Each outlet of a splashproof wall socket needs a lid that shuts on a well rim 41.2 across at z = 50, where z runs from the wall and x, y from the plug axis. It lies in a recess 47.5 wide with its floor at z = 45.2 and front wall at x = -28.2, scalloped to z = 46.5 for a finger, under a cover top at z = 52.8 crowned to R140, and turns 101 degrees on 4 mm pivots at x = 29, z = 43, whose ends stand 45.2 apart, in a trough of R7.1 round them that begins at x = 23.3, to a stop at x = 24.5, the last 6 degrees cushioned by a leaf spring that stands in the cover and meets the lid at y = -16.6; it carries a 4 x 30 pin on the hinge line with a shutting spring of 6.6 x 22.2, which presses it with 65 to 112 N mm. A finger lifts it with 5 N at most, an open lid may be pushed 20 N too far, and spray must stay out at -25 to +40 °C; 400,000 a year.

The lid has to spring over fixed pivots at assembly and survive a push when open, so it is injection moulded in PC V0.

Its panel is 1.5 thick and follows the crown. The lip reaches x = -33, so 65 N mm of spring takes only 65/62 = 1 N to lift. A 1.2 skirt, closed on the hinge side by a dam, hangs to z = 45.7: 4.3 below the rim and 0.5 clear of the recess floor, so spray has to climb to get in.

Two legs, 1.7 thick, have eyes of 4.2 that overlap the pivots by 0.85. The eye wall is 1.4 at the sides and 1.9 below, where the pivot bears when the lid is forced against its stop. The skirt runs into the legs and stiffens them.

Two ribs with 3.3 of plastic round the bore carry the pin, and a third stops its end. A lug holds the spring wound until the lid is fitted.

The model, in CadQuery:

```python
"""Lid."""

from math import atan2, cos, radians, sin, tan
import cadquery as cq

WIDTH = 70
LENGTH = 115
SEAM, TOP, CROWN, EDGE = 34, 52.8, 140, 4.5
DRAFT, FINE = 1.25, 0.6
PITCH = 55
WALL = 2.2
THIN = 1.5
DEEP = 20  # a level below all that hangs from the cover
RECESS_Z, RECESS_FRONT, RECESS_HALF, RECESS_R = 45.2, -28.2, 23.75, 7
PIVOT_X, PIVOT_Z, PIVOT_D, PLAY = 29, 43, 4, 0.2
PIVOT_HOLE = PIVOT_D + PLAY
RIM_Z = 50
WELL_D = 39
RIM_D = 41.2
LID_GAP, LID_EDGE, SKIRT_Y, SKIRT_Z, SKIRT_T = 0.3, 0.6, 22.3, 45.7, 1.2
HEEL_X, HEEL_Z, HEEL_STEP, NOTCH_W, NOTCH_H = 34.8, 39.5, 47.5, 10, 2
LIP_Z, LIP_R, LIP_UNDER = 52.2, 55, 49.5
LIP = ((RECESS_FRONT + LID_GAP, 14), (-31, 8), (-33, 0))
LEG_R, LEG_TIP, LEG_T, LEG_FREE = 3.5, 4, 1.7, 4.6
DAM_X, DAM_T = 24.35, 1.3
DAM = ((8.5, -21.6), (DAM_X, -9.5), (DAM_X, 21.7))  # closes the skirt on the hinge side
RIBS, RIB_R, PARK_Y, PARK_Z = (-8.3, -5.1, 18.8), 5.4, -4, 41.2  # end stop and seats of the arbor; the lug that keeps the spring wound until the lid is fitted
CAM_X, CAM_Y, CAM_Z, CAM_D = 30.4, -16.6, 44, 2.2  # bears on the leaf
ARBOR_Y = -7.6


def lean(height, angle=DRAFT):
    return height * tan(radians(angle))


def prism(width, length, radius, z0, z1, draft, at=(0, 0)):
    """A block with rounded corners that has its sizes at z0 and narrows toward z1; a negative draft widens it."""
    if draft < 0:
        grow = lean(abs(z1 - z0), -draft)
        return prism(width + 2 * grow, length + 2 * grow, radius and radius + grow, z1, z0, -draft, at)
    plan = cq.Sketch().rect(width, length)
    if radius:
        plan = plan.vertices().fillet(radius)
    plane = cq.Plane((*at, z0), (1, 0, 0), (0, 0, z1 - z0))
    return cq.Workplane(plane).placeSketch(plan).extrude(abs(z1 - z0), taper=draft)


def along_hinge(d, y0, y1):
    way = cq.Vector(0, 1 if y1 > y0 else -1, 0)
    return cq.Solid.makeCylinder(d / 2, abs(y1 - y0), cq.Vector(PIVOT_X, y0, PIVOT_Z), way)


def crown(inset):
    """All that lies under the crowned top."""
    return cq.Workplane("XZ", origin=(0, LENGTH, TOP - CROWN)).circle(CROWN - inset).extrude(2 * LENGTH)


def lid_plan(grow, z0, z1, draft):
    """The outline of a recess, open toward the hinge, grown by so much at the recess floor."""
    grow -= lean(RECESS_Z - z0, draft)
    return prism(LENGTH + 2 * grow, 2 * (RECESS_HALF + grow), RECESS_R + grow, z0, z1, -draft, (RECESS_FRONT + LENGTH / 2, 0))


def lid_form(inset):
    """The lid's crown, rolled heel and raised lip, set in by inset."""
    form = (
        prism(2 * (HEEL_X - inset), LENGTH, 0, HEEL_Z, TOP + 1, DRAFT)
        .intersect(crown(inset))
        .edges("|Y")
        .edges(">Z")
        .fillet(EDGE - inset)
    )
    lip = (
        cq.Workplane("YZ", origin=(-WIDTH / 2, 0, LIP_Z - LIP_R))
        .circle(LIP_R - inset)
        .extrude(WIDTH / 2)
        .intersect(prism(WIDTH, PITCH, 0, RECESS_Z, TOP, 0))
    )
    return form.union(lip)


def lid_outside():
    """The solid lid, with its finger lip."""
    lip = (
        cq.Workplane("XY", origin=(0, 0, HEEL_Z))
        .spline([*LIP, *[(x, -y) for x, y in LIP[1::-1]]], tangents=[(0, -1), (0, -1)])
        .lineTo(0, 0)
        .close()
        .extrude(TOP + 1 - HEEL_Z)
    )
    solid = lid_plan(-LID_GAP, HEEL_Z, TOP + 1, 0).union(lip).intersect(lid_form(0))
    walls = solid.faces().filter(lambda face: abs(face.normalAt().z) < 0.001)
    return (
        walls.edges()
        .filter(lambda edge: edge.Center().z > HEEL_Z + 0.01 and abs(edge.tangentAt(0.5).z) < 0.99999)
        .fillet(LID_EDGE)
    )


def flare(half):
    """The sides above an eye, which widen to the given half width 10 above the pivot."""
    low = half - lean(10, FINE)
    return [(-low, 0), (low, 0), (half, 10), (-half, 10), (-low, 0)]


def arbor_ribs():
    """Three ribs across the heel, with 3.3 of plastic all round the arbor, and the lug on which the spring's free leg waits."""
    ribs = prism(2 * DAM_T, 3, 0, PARK_Z, TOP, -FINE, (DAM_X - DAM_T / 2 - 0.05, PARK_Y))
    for y in RIBS:
        ribs = ribs.union(prism(WIDTH, SKIRT_T, 0, PIVOT_Z - RIB_R, TOP, -FINE, (PIVOT_X, y)))
    outline = (
        cq.Workplane("XZ", origin=(PIVOT_X, 0, PIVOT_Z))
        .placeSketch(cq.Sketch().circle(RIB_R).polygon(flare(RIB_R)).clean())
        .extrude(PITCH / 2, both=True)
    )
    return ribs.intersect(outline)


def lid_leg():
    """A leg that springs over its pivot below the skirt, with the most plastic under its eye, where the stop pulls on it."""
    inside = 2 * (RECESS_HALF - LID_GAP - LEG_T)
    return (
        cq.Workplane("XZ", origin=(PIVOT_X, RECESS_HALF - LID_GAP, PIVOT_Z))
        .placeSketch(cq.Sketch().ellipse(LEG_R, LEG_TIP).polygon(flare(LEG_R)).clean())
        .extrude(2 * LEG_T)
        .cut(prism(LENGTH, inside, 0, PIVOT_Z, TOP, FINE))
        .cut(prism(LENGTH, inside, 0, PIVOT_Z, DEEP, -FINE))
        .intersect(crown(THIN - PLAY))
    )


def dam():
    """The wall along DAM, with its bend rounded, narrowing downward."""
    (x0, y0), (x1, y1), (x2, y2) = DAM
    bend, half = 2, DAM_T / 2
    turn = atan2(x1 - x0, y1 - y0)
    across_x, across_y = cos(turn), -sin(turn)
    x, y = x1 - bend, y1 + bend * tan(turn / 2)  # centre of the bend
    outer, inner = bend + half, bend - half
    return (
        cq.Workplane("XY", origin=(0, 0, TOP))
        .moveTo(x0 + half * across_x, y0 + half * across_y)
        .lineTo(x + outer * across_x, y + outer * across_y)
        .tangentArcPoint((x + outer, y), relative=False)
        .lineTo(x2 + half, y2)
        .lineTo(x2 - half, y2)
        .lineTo(x + inner, y)
        .tangentArcPoint((x + inner * across_x, y + inner * across_y), relative=False)
        .lineTo(x0 - half * across_x, y0 - half * across_y)
        .close()
        .extrude(SKIRT_Z - TOP, taper=FINE)
    )


skirt = SKIRT_Y - RECESS_HALF

# skirt and dam, which hang 4 below the rim all round it
hanging = (
    lid_plan(skirt, SKIRT_Z, TOP, FINE)
    .cut(lid_plan(skirt - SKIRT_T, RECESS_Z, TOP, -FINE))
    .cut(prism(LEG_FREE, PITCH, 0, SKIRT_Z, TOP, FINE, (PIVOT_X, 0)))  # the skirt runs into each leg, and from there into the heel
    .union(dam())
)

# ring that shuts on the rim
ring = (
    cq.Workplane("XY", origin=(0, 0, RIM_Z))
    .circle(RIM_D / 2)
    .circle((WELL_D - 0.4) / 2)
    .extrude(TOP - RIM_Z)
)

cam_high = TOP - CAM_Z
cam = (
    cq.Workplane(obj=cq.Solid.makeCone(CAM_D / 2, CAM_D / 2 + lean(cam_high, FINE), cam_high, cq.Vector(CAM_X, CAM_Y, CAM_Z)))
    .edges("<Z")
    .fillet(1)
)

# the hollow
hollow = lid_form(THIN).cut(hanging).cut(ring).cut(arbor_ribs()).cut(cam)

leg = lid_leg()
lid = (
    lid_outside()
    .cut(prism(LENGTH, PITCH, 0, HEEL_Z, HEEL_STEP, 0).cut(lid_plan(skirt, HEEL_Z, TOP, FINE)))
    .cut(prism(LENGTH, PITCH, 0, HEEL_Z, LIP_UNDER, 0).cut(lid_plan(-LID_GAP, HEEL_Z, TOP, 0)))
    .cut(hollow)
    .union(arbor_ribs().intersect(prism(LENGTH, PITCH, 0, HEEL_Z, SEAM, 0)))  # the ribs reach below the heel, into the trough
    .union(leg)
    .union(leg.mirror("XZ"))
    .cut(prism(2 * WALL, NOTCH_W, 0, HEEL_Z, HEEL_Z + NOTCH_H, 5, (HEEL_X, 0)))
    # the eyes of the legs; the far one runs on through two ribs, for the arbor
    .cut(cq.Workplane(obj=along_hinge(PIVOT_HOLE, 1 - RECESS_HALF + LEG_T, -LENGTH)))
    .cut(cq.Workplane(obj=along_hinge(PIVOT_HOLE, ARBOR_Y + 1, LENGTH)))
)

result = lid
```
